In a camera head's worm drive, this part closes the mouth of the worm's housing and carries the stepper motor that turns the worm by a toothed belt; 400 a year, inside a sealed case. From the worm's axis, the housing has a 26 mm bearing bore and M3 threads at (±11.5, ±13.5), a wall lies at y 20, and the motor's axis is at y −44.5 with a NEMA 17 face: 22 mm pilot, M3 holes 31 mm apart. A pulley hub of 20 mm turns on the worm's shaft, 6 mm outside the housing's mouth, the belt needs 1 mm of adjustment either way, and the worm can push its bearing outward with 1.0 kN.

One flat plate can do three jobs: hold the bearing in, carry the motor and set the belt. It is laser-cut from 4 mm 5052, with no bends, and leaves 2 mm to the pulley hub.

The 21 mm hole leaves the bearing's inner ring free to turn, yet covers 2.5 mm of the bearing's outer ring all round. At 1.0 kN each of the four screws takes 250 N. With about 6 mm of lever on some 18 mm of plate, the bending is about 30 MPa, low for this sheet.

The motor's pilot hole and its four screw holes are slots with 2 mm of travel, all in line with the belt. The pilot slot is 22.3 mm wide, so the motor's round pilot slides in a straight line; the four screws in their slots keep the motor from turning askew. The plate is 44 mm wide, just over the motor, and ends at y 19, 1 mm short of the wall.

The part in CadQuery (millimetres):

```python
"""Motor plate. Retains the worm's bearings; its slots tension the belt; NEMA 17 face"""

import cadquery as cq

MOTOR_PLATE_T = 4
BELT_SPAN = 44.5
CLEAR = {3: 3.4}


def grid(xs, ys):
    return [(x, y) for x in xs for y in ys]


def both(*values):
    return [side * v for v in values for side in (-1, 1)]


MOTOR_PLATE_SCREWS, STEPPER_SCREWS = grid(both(11.5), both(13.5)), grid(both(15.5), both(15.5))


plate = (
    cq.Workplane("XY")
    .polyline([(-22, 19), (22, 19), (22, -BELT_SPAN - 23), (-22, -BELT_SPAN - 23)])
    .close()
    .extrude(MOTOR_PLATE_T)
    .edges("|Z")
    .fillet(4)
    .faces(">Z")
    .workplane(origin=(0, 0, 0))
    .pushPoints([(0, 0)])
    .hole(2 * 10.5)
    .pushPoints(MOTOR_PLATE_SCREWS)
    .hole(CLEAR[3])
    .pushPoints([(0, -BELT_SPAN)])
    .slot2D(2 + 22.3, 22.3, 90)
    .cutThruAll()
    .pushPoints([(x, y - BELT_SPAN) for x, y in STEPPER_SCREWS])
    .slot2D(2 + CLEAR[3], CLEAR[3], 90)
    .cutThruAll()
)

result = plate
```
